Ahead of each front wheel of an unmanned field vehicle, and behind each rear one, hangs a safety bumper, and this part backs it and holds it up. The bumper is 186 mm wide, 250 mm high and 40 mm thick, with M6 threads in its back on the middle line, 45 and 205 mm above its lower edge. A steel hood above ends in a vertical lip, 206 mm wide and 4 mm thick; the lip's inner face lies in the plane of the bumper's back and spans from 256 to 294 mm above the same edge. The tyre starts 83 mm behind that plane. A push of 250 N anywhere on the bumper must work its switch without bending the support. It lives in mud, stones and wet crop; 20 a year.

The hood's lip is the only support, so a push at the bumper's lower edge bends this part over 256 mm: 250 N x 0.256 m = 64 N m.

A flat 2 mm sheet 186 mm wide has a section modulus of 124 mm³ and would see 516 MPa, far past the yield of S235. I fold both long edges back 25 mm. The channel has about 730 mm³ and sees 88 MPa. The flanges point at the wheel and leave 58 mm to the tyre.

It is laser-cut mild steel, folded in two bends and welded to the steel hood, then powder coated. The 281 mm length runs 25 mm up behind the lip, which gives the weld its overlap. The face is as wide as the bumper and lies flat against its back. Two 6.6 mm holes take the bumper's screws, put in from the open side of the channel.

The part in CadQuery (millimetres):

```python
"""Guard skirt. It backs the bumper."""

import cadquery as cq

SKIN = 2
SKIRT_W, SKIRT_Z, SKIRT_DEEP = 186, (325, 606), 25
BUMPER_H = 250
BUMPER_BOLTS = [(0, -80), (0, 80)]
CLEAR = {3: 3.4, 4: 4.5, 5: 5.5, 6: 6.6, 8: 9, 10: 11, 12: 13.5}


def channel(w, y0, y1, h, t, radius=None):
    """A channel along y of outside width w and height h, standing on z = 0."""
    radius = radius or t
    corner = t + radius
    inside = (
        cq.Workplane("XY", origin=(0, y0, t))
        .box(w - 2 * t, y1 - y0, h, centered=(True, False, False))
        .edges("|Y and <Z")
        .fillet(radius)
    )
    return (
        cq.Workplane("XY", origin=(0, y0, 0))
        .box(w, y1 - y0, h, centered=(True, False, False))
        .edges("|Y and <Z")
        .fillet(corner)
        .cut(inside)
    )


bolt_holes = (
    cq.Workplane("XY", origin=(0, BUMPER_H / 2, 0))
    .pushPoints(BUMPER_BOLTS)
    .circle(CLEAR[6] / 2)
    .extrude(2 * SKIN, both=True)
)

skirt = channel(SKIRT_W, 0, SKIRT_Z[1] - SKIRT_Z[0], SKIRT_DEEP, SKIN).cut(bolt_holes)

result = skirt
```
